A servo turns the hand of a climbing robot, and a crossed-roller bearing carries it. This part joins servo, bearing and hand on one axis. Heights count from the servo horn's face.

- Horn: 20.5 across, eight M2 threads on a 16 mm circle, centre boss 8 across and 2 high.
- Bearing inner ring: bore 20, outside 24.5, standing from 1.5 to 6.5. It must be clamped without play.
- On the ring lies a loose spacer, 2 thick with a 20.25 bore; on that lies the hand's yoke, at 8.5.
- Yoke: 4 thick, with a centre hole of 8.3 and eight clearance holes on the same 16 mm circle. Long M2 screws pass through it into the horn.
- The fixed plate under the bearing's outer ring, from 1.5 below the horn's face to 1.5 above it, has a 27.5 hole.
- Torque 3.8 N·m at stall; tilting 10 N·m, which the bearing must take.
- Quantity: four a year.

Everything here depends on one axis, so the part is turned from 6061 bar. The bearing seat and the 8 mm pilot for the yoke are cut in one chucking; the 8.05 mm socket for the horn's boss follows in a second.

The seat is 20.01 mm, a light press in the ring. Below it a flange of 23 mm, 1.5 thick, lifts the ring to its height and touches only the inner ring, well inside the plate's 27.5 mm hole. The hub's shoulder ends at 8.3 mm and the yoke lies at 8.5. That gap of 0.2 mm makes the screws squeeze yoke, spacer, ring and flange together, so the tilting load goes into the bearing and the servo only turns.

Eight 2.4 mm holes run right through. At stall each screw carries 3.8 N·m / 8 mm / 8 = 59 N. They leave 0.8 mm of wall under the bearing seat.

CAD program (FreeCAD, mm):

```python
"""Turn hub. Lies between the servo's horn and the yoke, and carries the bearing's inner ring."""

import math
import FreeCAD as App
import Part
from FreeCAD import Vector

M2_CLEAR = 2.4
PILOT_H = 1.8
LEAD_IN = 0.5
EDGE = 0.3
MEDIUM_DISC_OUT = 2
MEDIUM_PCD = 16
MEDIUM_PILOT_D = 8
WRIST_FIT = 0.5
TURN_HORN_OUT = MEDIUM_DISC_OUT - WRIST_FIT  # how far the horn stands out of the housing that holds the servo
TURN_BORE = 20
TURN_W = 5
TURN_SHOULDERS = (23, 27.5)
BEARING_PRESS, TURN_NIP = 0.01, 0.2  # interference of the bearing seat; how far the hub stops short of the yoke, so that the screws clamp the ring
BEARING_PLATE_T = 3
SPACER_T = 2
TURN_STACK = BEARING_PLATE_T + TURN_W + SPACER_T  # from the housing that holds the servo to the yoke


def ring(d, count):
    return [(d / 2 * math.cos(k * math.tau / count), d / 2 * math.sin(k * math.tau / count)) for k in range(count)]


def turned(points):
    """Half section of a round piece, from (diameter, z) corners."""
    corners = [Vector(d / 2, 0, z) for d, z in points]
    return Part.Face(Part.makePolygon(corners + corners[:1]))


TURN_HUB_L, TURN_HUB_SOCKET = TURN_STACK - TURN_HORN_OUT - TURN_NIP, (MEDIUM_PILOT_D + 0.05, 2.5)


def turn_hub_profile():
    """From its pilot down to the horn."""
    seat, flange_t, top = TURN_BORE + BEARING_PRESS, BEARING_PLATE_T - TURN_HORN_OUT, TURN_HUB_L + PILOT_H
    return [(MEDIUM_PILOT_D - 2 * LEAD_IN, top), (MEDIUM_PILOT_D, top - LEAD_IN), (MEDIUM_PILOT_D, TURN_HUB_L), (seat - 2 * EDGE, TURN_HUB_L), (seat, TURN_HUB_L - EDGE),
            (seat, flange_t), (TURN_SHOULDERS[0], flange_t), (TURN_SHOULDERS[0], 0)]


section = turned([(0, TURN_HUB_L + PILOT_H), *turn_hub_profile(), (0, 0)])
hub = section.revolve(Vector(0, 0, 0), Vector(0, 0, 1), 360)
socket = Part.makeCylinder(TURN_HUB_SOCKET[0] / 2, TURN_HUB_SOCKET[1])
holes = [Part.makeCylinder(M2_CLEAR / 2, TURN_HUB_L + 2, Vector(x, y, -1)) for x, y in ring(MEDIUM_PCD, 8)]
hub = hub.cut([socket] + holes)

result = hub
Part.show(result)
```
